- A rigger hangs the eye of an upright sling on this lug to lift a press die. Both halves together weigh about 1,000 kg and may end up on two lugs, which must carry four times that: 20 kN a lug.
- It stands on the face of a 45 mm thick C45 shoe. Datum: a point on that face, 39 mm in from the shoe's long edge.
- The sling eye needs 27 mm of clear length beyond the edge, and must not slide off.
- The pull can act away from the shoe's face.
- Room on the shoe: 26 mm to either side of the datum, 41 mm inward. Beyond the edge it may reach 131 mm from the datum, and there it may be wider.
- Workshop use, with oily hands and slings.
- Four a year.

The sling may sit at the far end of the 33 mm neck, so this is sized as a cantilever. A 32 mm round sees 20 kN x 33 mm = 660 N m, over 3,217 mm3, or 205 MPa. That is within the yield of C45, about 305 MPa. Radii of 3 mm ease both its ends and leave 27 mm straight.

A 12 mm thick head, 75 mm wide, stands 21.5 mm out on each side of the neck and holds the sling eye on. Head and neck are turned from one bar. The base is then milled to a block 48 mm wide, 72 mm long and 40 mm high, and the head is flattened to the same height.

Two M16 screws stand 40 mm apart. The lug pries on its inner edge, so the outer screw takes at most 20 x 105 / 56 = 38 kN. Tightened to 200 N m it clamps with about 62 kN, so the joint stays closed. Zinc plating protects the bare steel.

CAD program (FreeCAD, mm):

```python
"""Lifting lug."""

import FreeCAD as App
import Part
from FreeCAD import Vector

FRONT, REAR = -1, 1


def on(side, points):
    """Places or corners of the rear side, put on the given side."""
    return [(x, side * y, *radius) for x, y, *radius in points]


def both(*points):
    return on(FRONT, points) + on(REAR, points)


LUG_W, LUG_L, LUG_H, LUG_CHAMFER = 48, 72, 40, 3
NECK_D, NECK_L, NECK_R, LUG_HEAD_D, LUG_HEAD_T = 32, 33, 3, 75, 12
LUG_SCREWS = both((0, 20))
CLEARANCE = {4: 4.5, 6: 6.6, 8: 9, 10: 11, 16: 17.5}

FORWARD = Vector(0, -1, 0)

# Round head, chamfered at its front end
head = Part.makeCylinder(
    LUG_HEAD_D / 2, LUG_HEAD_T, Vector(0, -LUG_L / 2 - NECK_L, LUG_H / 2), FORWARD
)
front_edge = min(head.Edges, key=lambda e: e.CenterOfMass.y)
head = head.makeChamfer(LUG_CHAMFER, [front_edge])

# Turn the seam to the top, where the flat removes it
head.rotate(Vector(0, 0, LUG_H / 2), Vector(0, 1, 0), 90)
slab = Part.makeBox(
    2 * LUG_HEAD_D,
    LUG_L,
    LUG_H,
    Vector(-LUG_HEAD_D, -(LUG_L + NECK_L) / 2 - LUG_L, 0),
)
head = head.common(slab)

# Block and neck
block = Part.makeBox(LUG_W, LUG_L, LUG_H, Vector(-LUG_W / 2, -LUG_L / 2, 0))
neck = Part.makeCylinder(
    NECK_D / 2, NECK_L, Vector(0, -LUG_L / 2, LUG_H / 2), FORWARD
)
lug = block.fuse(neck).fuse(head).removeSplitter()

# Fillets at both ends of the neck
neck_edges = [
    e
    for e in lug.Edges
    if isinstance(e.Curve, Part.Circle) and abs(e.Curve.Radius - NECK_D / 2) < 1e-4
]
lug = lug.makeFillet(NECK_R, neck_edges)

for x, y in LUG_SCREWS:
    lug = lug.cut(Part.makeCylinder(CLEARANCE[16] / 2, LUG_H + 2, Vector(x, y, -1)))

result = lug
Part.show(result)
```
